Under the carrier of a tool drum, one part must hold the fixed chip shroud and be the journal for the door that turns round it. In mm below the carrier's flat underside: a door bush of 79.92 bore, once pressed into its hub, runs down to a thrust face at 39, where its flange is 98 across; the shroud's 3 mm top, with a 70.5 hole and six 6.6 holes on a 108 circle, has its upper face at 49; and the 58 collar of the drum's 40 mm axle clamps everything upward from 53. An 8 mm dowel, 20 long, is pressed into this part and stands 10 out into an 8 mm hole in the carrier; 30 from the axis and in line with one of those holes, it fixes the angle. The shroud weighs about 11 kg and the door with hub and arm 7 kg, coolant gets in, and 500 sets are made a year.

This sleeve lies in the clamping path of the drum's axle, so it has to be stiff and must not creep. I turn it from S235 in one piece and blacken it.

The journal is 79.76 mm, which leaves the door's bush 0.16 mm of play. Below it a flange of 130 mm, 10 mm thick, does two things: its upper face carries the door's bush, and its underside takes the shroud on six M6 threads. A 70 mm spigot centres the shroud. It is 4 mm long for a 3 mm sheet, and the axle's 58 mm collar is smaller than the sheet's 70.5 mm hole, so the collar presses on the sleeve and never on the painted sheet.

The bore is 40.05 mm, so the axle slides through on assembly. The dowel's hole lies midway in the 20 mm wall, with about 6 mm of steel on each side. Without the dowel, only friction would keep the shroud's openings at their angle.

The model, in FreeCAD:

```python
"""Shroud sleeve. Clamped under the carrier by the axle.

z counts upward from the shroud's lower rim; the carrier's underside is at BASE_Z.
"""

import math
import FreeCAD as App
import Part
from FreeCAD import Vector


def polar(radius, angle):
    return (radius * math.cos(math.radians(angle)), radius * math.sin(math.radians(angle)))


def circle_of(radius, count, start=0):
    return [polar(radius, start + k * 360 / count) for k in range(count)]


LEAD_IN = 1  # chamfer at the mouth of a bore
BASE_Z = 192
AXLE_D = 40
SHEET = 3  # thickness of the shroud
DOOR_TOP = 150
SHROUD_GAP = 7
SHROUD_TOP = DOOR_TOP - SHROUD_GAP
SHROUD_PCD = 108
SLEEVE_D = 80
SLEEVE_FLANGE_D = 130
SLEEVE_FLANGE = 10
SLEEVE_SPIGOT_D = 70
SLEEVE_DOWEL, DOWEL_SEAT_D = (-30, 0), 7.98


def rounds(places, d, low, high):
    return [Part.makeCylinder(d / 2, high - low, Vector(x, y, low)) for x, y in places]


def turned(profile):
    """A body of revolution about z, from (radius, z) points."""
    points = [Vector(r, 0, z) for r, z in profile]
    face = Part.Face(Part.makePolygon(points + points[:1]))
    return face.revolve(Vector(0, 0, 0), Vector(0, 0, 1), 360)


SHROUD_SCREWS = circle_of(SHROUD_PCD / 2, 6)
SLEEVE_Z = SHROUD_TOP - SHEET - 1
DOOR_PLAY = 0.24
BUSH_Z = SHROUD_TOP + SLEEVE_FLANGE
DOWEL_DEPTH = 10  # half of the pin

bore, journal, spigot, flange = AXLE_D / 2 + 0.025, (SLEEVE_D - DOOR_PLAY) / 2, SLEEVE_SPIGOT_D / 2, SLEEVE_FLANGE_D / 2
sleeve = turned([(bore + LEAD_IN, SLEEVE_Z), (spigot - LEAD_IN, SLEEVE_Z), (spigot, SLEEVE_Z + LEAD_IN), (spigot, SHROUD_TOP), (flange, SHROUD_TOP), (flange, BUSH_Z - 0.5),
                 (flange - 0.5, BUSH_Z), (journal, BUSH_Z), (journal, BASE_Z - 2), (journal - 1, BASE_Z), (bore, BASE_Z), (bore, SLEEVE_Z + LEAD_IN)])
sleeve = sleeve.cut(rounds(SHROUD_SCREWS, 6, SHROUD_TOP, BUSH_Z))
sleeve = sleeve.cut(rounds([SLEEVE_DOWEL], DOWEL_SEAT_D, BASE_Z - DOWEL_DEPTH, BASE_Z))

result = sleeve
Part.show(result)
```
